A robot's turning axis is driven by a motor beside a hollow reducer. This gear passes the motor's torque to the reducer's input. Heights count upward from the input's flange face.

- Input flange: 190 mm across, with a spigot of 111.94 mm standing 8 mm high, and six M8 threads, 13 mm deep, on a 168 mm circle.
- Pinion: module 3, 20°, 21 teeth, from −1 to 31 mm, its axis 172.5 mm away.
- A ball bearing 130 × 165 × 18, in a housing bore that runs from 32 to 50 mm, steadies the gear. Its housing's face, about 196 mm across, is at 32 mm. The outer ring is bonded into the housing, under a ledge that reaches in to 120 mm across at 50 mm.
- A fixed 95 mm tube with cables passes through the middle.
- Pinion torque: 32 N m steady up to 1,500 rpm, 80 N m peak; 4,000 rpm at most, reversing, in grease.
- 12 a year.

The centre distance fixes the teeth: 2 × 172.5 / 3 − 21 = 94. Peak tooth force is 80 / 0.0315 = 2,540 N. On a 30 mm face the root stress is about 2,540 / (30 × 3 × 0.45) = 63 MPa, so wear decides the material. I take 16MnCr5, turned, hobbed, case-hardened and ground. The pinion overlaps the face by 1 mm on each side.

One 112 mm bore fits the spigot and leaves 8.5 mm round the cable tube. The gear carries its own bearing journal, 130.02 mm for a light press, so teeth and bearing share one axis. A 140 mm shoulder, 1 mm high, sets the bearing's height. A 2 mm shoulder would leave no gap above: the inner ring turns with the gear, and would end at 50 mm and rub on the housing's ledge. With 1 mm the bearing sits from 31 to 49 mm, 1 mm clear of the ledge and of the gear's face. The outer ring stands 1 mm out of its bore, which leaves 17 mm to bond. The gear is screwed to the input first, as the bearing reaches over the screw heads; then the bearing is pressed home on the gear, and only then is its outer ring bonded.

The housing passes only 2 mm above the gear, so the six screw heads are sunk 9 mm. Three 9 mm tooling holes lie on a 230 mm circle.

CAD program (FreeCAD, mm):

```python
"""Centre gear."""

import math
import FreeCAD as App
import Part
from FreeCAD import Vector


def polar(r, angle):
    return r * math.cos(math.radians(angle)), r * math.sin(math.radians(angle))


def ring(count, pcd, start=0):
    return [polar(pcd / 2, start + 360 * k / count) for k in range(count)]


CLEARANCE = 9  # M8
HEAD_D = 13
LEAD_IN = 0.5
BACKLASH = 0.15

# Bearing 6826
BEARING_BORE = 130
BEARING_WIDTH = 18
INTERFERENCE = 0.02  # k5 on the shaft

# Centre gear
MODULE = 3
TEETH = 94
WIDTH = 30
BORE = 112
CENTRE_GEAR_BOLTS = ring(6, 168)
CENTRE_GEAR_TOOLING = ring(3, 230, 30)


def spun(outline):
    """Revolves an outline of (radius, z) points."""
    points = [Vector(r, 0, z) for r, z in outline]
    face = Part.Face(Part.makePolygon(points + points[:1]))
    return face.revolve(Vector(0, 0, 0), Vector(0, 0, 1), 360)


def drilled(shape, spots, d, depth, z):
    """Drills holes down from z."""
    return shape.cut([Part.makeCylinder(d / 2, depth, Vector(x, y, z - depth)) for x, y in spots])


def gear_outline():
    """Involute teeth of 20 degrees, the first centred on x."""
    pitch_r, pressure = MODULE * TEETH / 2, math.radians(20)
    base_r, root_r, tip_r = pitch_r * math.cos(pressure), pitch_r - 1.25 * MODULE, pitch_r + MODULE

    def half(r):
        slope = math.acos(min(1, base_r / r))
        return math.degrees((math.pi * MODULE / 2 - BACKLASH) / (2 * pitch_r) + math.tan(pressure) - pressure - math.tan(slope) + slope)

    radii = [root_r + (tip_r - root_r) * (k / 4) ** 1.4 for k in range(5)]
    points = [Vector(*polar(r, 360 * k / TEETH + side * half(r)), 0)
              for k in range(TEETH) for side in (-1, 1) for r in radii[::-side]]
    return Part.Face(Part.makePolygon(points + points[:1]))


shoulder = WIDTH + 1  # keeps the bearing 1 mm clear of the housing's ledge
top = shoulder + BEARING_WIDTH
tip_r = MODULE * (TEETH + 2) / 2
bore_r = BORE / 2
journal_r = (BEARING_BORE + INTERFERENCE) / 2
shoulder_r = (BEARING_BORE + 10) / 2

# The blank stands 1 mm proud of the teeth, its chamfers carried on outwards
blank = spun([
    (bore_r + LEAD_IN, 0),
    (tip_r - LEAD_IN, 0),
    (tip_r + 1, LEAD_IN + 1),
    (tip_r + 1, WIDTH - LEAD_IN - 1),
    (tip_r - LEAD_IN, WIDTH),
    (shoulder_r, WIDTH),
    (shoulder_r, shoulder),
    (journal_r, shoulder),
    (journal_r, top - LEAD_IN),
    (journal_r - LEAD_IN, top),
    (bore_r + LEAD_IN, top),
    (bore_r, top - LEAD_IN),
    (bore_r, LEAD_IN),
])
# Puts the seam of the revolved faces in a gap between teeth
blank.rotate(Vector(0, 0, 0), Vector(0, 0, 1), 180 / TEETH)

teeth = gear_outline()
teeth.translate(Vector(0, 0, -1))
gear = blank.common(teeth.extrude(Vector(0, 0, top + 2)))

gear = drilled(gear, CENTRE_GEAR_BOLTS, CLEARANCE, WIDTH, WIDTH)
gear = drilled(gear, CENTRE_GEAR_BOLTS, HEAD_D + 2, 9, WIDTH)
gear = drilled(gear, CENTRE_GEAR_TOOLING, CLEARANCE, WIDTH, WIDTH)

result = gear
Part.show(result)
```
